Inside a robot's forearm three shafts turn one within another. Yours is the middle one, which drives the wrist's bending axis.

Zero is the front face of its driving wheel. The wheel's 40 mm bore runs back 29 mm, where a bearing for the inner shaft begins. Ahead of the wheel sits a 6008 bearing, 40 mm bore. At the far end a bevel pinion with a 40 mm bore reaches from 1,686 to 1,732 mm and has its own bearing. Both hubs take 10 mm keys.

The outer shaft is 60 mm across, with a 50 mm bore, and is held at points 1.44 m apart. The inner shaft is 20 mm thick and needs a greased sliding support halfway along, inside yours. A similar support can be fitted between your shaft and the outer one.

Peak torque is 64 N m, both ways, at up to 1,800 rpm. Quantity: 400 a year.

Bearing, wheel and pinion all want 40 mm, so ground tube of that size can be used as it comes. It is sawn to 1,757 mm, which stops 2 mm short of the inner shaft's bearing and of the pinion's end. Only the two key seats are milled.

A wall of 5 mm leaves a 30 mm bore, room for a sliding support round the inner shaft. Torque hardly matters: 64 N m gives 7.5 MPa, and under half a degree of twist. The keys are 22 mm long and sunk only 3 mm, because a deeper seat would come too near the bore; 2 mm of wall remains beneath them.

Speed matters more. Held only at its ends, 1.69 m apart, the tube would whirl at about 2,100 rpm, too close to 1,800. It therefore needs the support in the outer shaft, halfway along. A rigid support would lift that speed fourfold, but the outer shaft bends too: with all three shafts swinging together it comes to roughly 3,200 rpm, still well clear of 1,800.

CAD program (build123d, mm):

```python
"""Middle shaft. z = 0 is its front end, in the pinion, and z runs back; the wheel's front face, the brief's zero, is at z = 1730.

The rear, front and key positions of a Shaft count forward from a point 86 mm ahead of that face.
"""

import math
from collections import namedtuple
from build123d import *

FORE_L = 1700
UP = Vector(0, 0, 1)
LEFT = Vector(0, 1, 0)
ORIGIN = Vector(0, 0, 0)
CUT = Mode.SUBTRACT
KEYS = {20: (6, 3.5, 2.5), 24: (8, 4, 3), 25: (8, 4, 3), 35: (10, 5, 3), 40: (10, 3, 3), 60: (10, 3, 3)}


def facing(at, out, turn=0):
    """A place whose z points along out; its y is up, or to the left where out is upright."""
    side = UP.cross(out) if abs(out.Z) < 0.9 else LEFT.cross(out)
    return Plane(Vector(at), side, out).location * Rot(0, 0, turn)


def box(x0, y0, x1, y1, r=0):
    return [(x0, y0, r), (x1, y0, r), (x1, y1, r), (x0, y1, r)]


def corners(points):
    """For each corner (x, y[, radius]): where its round begins, its middle, where it ends, and its centre."""
    out = []
    for before, here, after in zip(points[-1:] + points[:-1], points, points[1:] + points[:1]):
        p, r = Vector(*here[:2]), here[2] if len(here) > 2 else 0
        if not r:
            out.append((p, None, p, None))
            continue
        u, v = (Vector(*before[:2]) - p).normalized(), (Vector(*after[:2]) - p).normalized()
        half, inward = math.acos(u.dot(v)) / 2, (u + v).normalized()
        centre = p + inward * (r / math.sin(half))
        out.append((p + u * (r / math.tan(half)), centre - inward * r, p + v * (r / math.tan(half)), centre))
    return out


def outline(points):
    edges, turns = [], corners(points)
    for (a, mid, b, _), (following, *_) in zip(turns, turns[1:] + turns[:1]):
        if mid is not None:
            edges.append(Edge.make_three_point_arc(a, mid, b))
        if (following - b).length > 1e-6:
            edges.append(Edge.make_line(b, following))
    return Face(Wire(edges))


def prism(plane, points, length, draft, edge, mode):
    sketch, way = plane * outline(points), plane.z_dir * math.copysign(1, length)
    if sketch.normal_at().dot(way) < 0:
        sketch = plane * outline(points[::-1])
    with BuildPart(mode=Mode.PRIVATE) as piece:
        extrude(sketch, abs(length), dir=way, taper=draft)
        if edge:
            fillet(piece.faces().sort_by(Axis(ORIGIN, way))[-1].edges(), edge)
    add(piece.part, mode=mode)


def upright(points, z0, z1, draft=0, edge=0, mode=Mode.ADD):
    """Extrudes a plan (x, y) from z0 to z1, with draft and a rounded far edge."""
    prism(Plane.XY.offset(z0), points, z1 - z0, draft, edge, mode)


def lengthwise(points, x0, x1, draft=0, edge=0, mode=Mode.ADD):
    """Extrudes an end view (y, z) from x0 to x1."""
    prism(Plane.YZ.offset(x0), points, x1 - x0, draft, edge, mode)


def spun(profile, at=ORIGIN, out=UP):
    """The solid of a half section (radius, height[, round]) about an axis."""
    return facing(at, out) * Solid.revolve(Plane.XZ * outline(profile), 360, Axis.Z)


def turned(profile, at=ORIGIN, out=UP, mode=Mode.ADD):
    add(spun(profile, at, out), mode=mode)


def key(shaft, z0, z1, mode=Mode.ADD):
    """A round-ended key in a shaft along z, toward +x; or, cut, its seat."""
    width, deep, high = KEYS[shaft]
    lengthwise(box(-width / 2, z0, width / 2, z1, width / 2), shaft / 2 - deep, shaft / 2 + high, mode=mode)


Shaft = namedtuple("Shaft", "d wall rear front keys")
MIDDLE_SHAFT = Shaft(40, 5, -113, FORE_L - 56, [(-111, -89), (FORE_L - 90, FORE_L - 68)])
INNER_SHAFT = Shaft(20, 10, -169, FORE_L - 19, [(-153, -131)])
FLAT_X, FLAT_L = 8, 36
shaft = MIDDLE_SHAFT

with BuildPart() as bar:
    turned(box(shaft.d / 2 - shaft.wall, 0, shaft.d / 2, shaft.front - shaft.rear))
    for start, end in shaft.keys:
        key(shaft.d, shaft.front - end, shaft.front - start, CUT)
    if shaft is INNER_SHAFT:
        upright(box(FLAT_X, -shaft.d, shaft.d, shaft.d), 0, FLAT_L, mode=CUT)

result = bar.part
```
